- Hangs a canister rail under a cross bar of a drone. Datum: the bar's axis.
- The bar is a level tube of 15.875 mm with a vertical hole for an M3 screw.
- The rail is a tube of 12.7 mm, square to the bar, its axis 22 mm below the datum. It is slotted along its underside and has an M3 hole on top.
- A canister's web, 3.6 mm thick, slides along that slot and must pass straight through. The canister's top is 32 mm below the datum; the web's foot, 12 mm wide, lies on it and reaches up to 31 mm below the datum.
- Above the datum 20 mm are free.
- Loads: up to 180 N down in a hard landing, and a share of the spring's 54 N along the rail when a canister is thrown.
- The rail must neither turn nor slide.
- 1,600 a year.

Two crossing holes in a piece of square bar do the whole job, so it is sawn from 19.05 mm 6061, 41.5 mm long, then drilled and slotted. No profile has to be milled.

The bores are 16 mm for the bar and 12.8 mm for the rail. Between them stays a web of 7.6 mm, enough for two and a half diameters of M3 thread. One screw from above passes through the bar, threads into this web and enters the hole in the rail. So it stops both tubes from turning and sliding.

Below the rail a 5.6 mm slot lets the 3.6 mm web pass with 1 mm on each side. It is far narrower than the rail, which rests on the lips beside it. These are about 2.7 mm thick at the slot's edge. The underside ends 30.5 mm below the datum, 1.5 mm above the canister and 0.5 mm above the web's foot.

The model, in FreeCAD:

```python
"""Hanger. One screw passes through the cross bar, threads into the web and pins the rail's wall. The canister's web passes through its slot."""

import FreeCAD as App
import Part
from FreeCAD import Vector

M3_CLEAR = 3.4
RAIL_DROP = 22
HANGER_W, HANGER_TOP, HANGER_BOTTOM, HANGER_BORES = 19.05, 11, -30.5, (16, 12.8)
HANGER_SLOT = 5.6

height = HANGER_TOP - HANGER_BOTTOM
part = Part.makeBox(HANGER_W, HANGER_W, height, Vector(-HANGER_W / 2, -HANGER_W / 2, HANGER_BOTTOM))
part = part.makeFillet(1.5, [e for e in part.Edges if abs(e.Length - height) < 1e-6])

cuts = [
    Part.makeCylinder(HANGER_BORES[0] / 2, 2 * HANGER_W, Vector(-HANGER_W, 0, 0), Vector(1, 0, 0)),
    Part.makeCylinder(HANGER_BORES[1] / 2, 2 * HANGER_W, Vector(0, -HANGER_W, -RAIL_DROP), Vector(0, 1, 0)),
    Part.makeBox(HANGER_SLOT, HANGER_W, HANGER_W, Vector(-HANGER_SLOT / 2, -HANGER_W / 2, -RAIL_DROP - HANGER_W)),
    Part.makeCylinder(M3_CLEAR / 2, HANGER_TOP),
    Part.makeCylinder(1.5, HANGER_TOP + RAIL_DROP, Vector(0, 0, -RAIL_DROP)),
]
for tool in cuts:
    part = part.cut(tool)

result = part.removeSplitter()
Part.show(result)
```
